Two microswitches report the ends of a valve's 135° travel. Each is tripped by its own cam on a common shaft, and one design should do for both. Heights in mm are from the box's underside.

- Shaft: Ø11.94, free between 19.6 and 36. Each cam is set on site, in angle and height, and must then hold.
- Levers, on opposite sides of the shaft: 4.4 wide, one from 23.95 to 28.35, the other from 27.45 to 31.85. A cam must not touch the other switch's lever.
- Lever face, from the shaft's axis: 9.6 when free, 11.4 when the switch trips, 12.9 at the end of its travel. Force 1.4 N at most.
- The switch should trip 4° before the stop and stay tripped there.
- At the stop a key reaches the cam from between the switches, about 90° round from the lever.
- Dry box; 1,000 a year.

The lever's three positions give the outline. A round of R10 leaves the switch untripped, and a lobe up to 12.5 trips it and stays 0.4 short of the lever's end of travel. The lobe has an R2 nose and straight flanks that run into both rounds without a corner, so nothing catches the lever. A flank meets the lever's flat face all at once, so the lift starts abruptly, but at only 0.12 per degree. Set 22° short of its crest at the stop, it holds the lever at 2 + 10.5 × cos 22° = 11.7; 4° earlier that is 11.4, where the switch trips.

The thickness is 5.8. The lower cam can sit from 21.25 to 27.05, which covers 3.1 of its own lever and passes 0.4 under the other one. Turned over, the same piece serves the upper switch.

An M3 set screw holds any angle and height, and thread-locking compound keeps it tight. It stands 90° from the lobe, so at the stop it faces the gap between the switches to within 20°. The 4 of wall takes a screw 4 long. Brass C360 mills and taps easily, and 1.4 N asks for nothing harder.

The part in build123d (millimetres):

```python
"""Switch cam. Its lobe points to +x and its set screw to -y, so that a key reaches it at the stop where it is set.

The z axis is the shaft's, and z = 0 is the cam's own lower face, not the box's underside. It is drawn the way up that serves the upper switch, where z = 0 lies at 28.75 in the box.
"""

import math
from build123d import *

SHAFT_D = 12
SWITCH_CAM_R, SWITCH_LOBE_R, SWITCH_NOSE_R, SWITCH_CAM_T, SWITCH_CAM_M = 10, 12.5, 2, 5.8, 3
UP = (Align.CENTER, Align.CENTER, Align.MIN)
CUT = Mode.SUBTRACT
TO_FRONT = Rot(90, 0, 0)


def disc(d, z0, z1, mode=Mode.ADD):
    """A round boss, or with CUT a hole, between two heights."""
    with Locations((0, 0, min(z0, z1))):
        Cylinder(d / 2, abs(z1 - z0), align=UP, mode=mode)


def polar(r, angle):
    return r * math.cos(math.radians(angle)), r * math.sin(math.radians(angle))


CAM_SCREW = Pos(0, 0, SWITCH_CAM_T / 2) * TO_FRONT


def switch_cam_outline():
    flank = math.degrees(math.acos((SWITCH_CAM_R - SWITCH_NOSE_R) / (SWITCH_LOBE_R - SWITCH_NOSE_R)))
    nose = Vector(SWITCH_LOBE_R - SWITCH_NOSE_R, 0)
    with BuildSketch() as outline:
        with BuildLine():
            ThreePointArc(*[polar(SWITCH_CAM_R, angle) for angle in (flank, 180, -flank)])
            ThreePointArc(*[nose + polar(SWITCH_NOSE_R, angle) for angle in (-flank, 0, flank)])
            for angle in (flank, -flank):
                Line(polar(SWITCH_CAM_R, angle), nose + polar(SWITCH_NOSE_R, angle))
        make_face()
    return outline.sketch


with BuildPart() as cam:
    extrude(switch_cam_outline(), SWITCH_CAM_T, dir=(0, 0, 1))
    disc(SHAFT_D, 0, SWITCH_CAM_T, CUT)
    with Locations(CAM_SCREW):
        disc(SWITCH_CAM_M, 0, SWITCH_CAM_R + 1, CUT)

result = cam.part
```
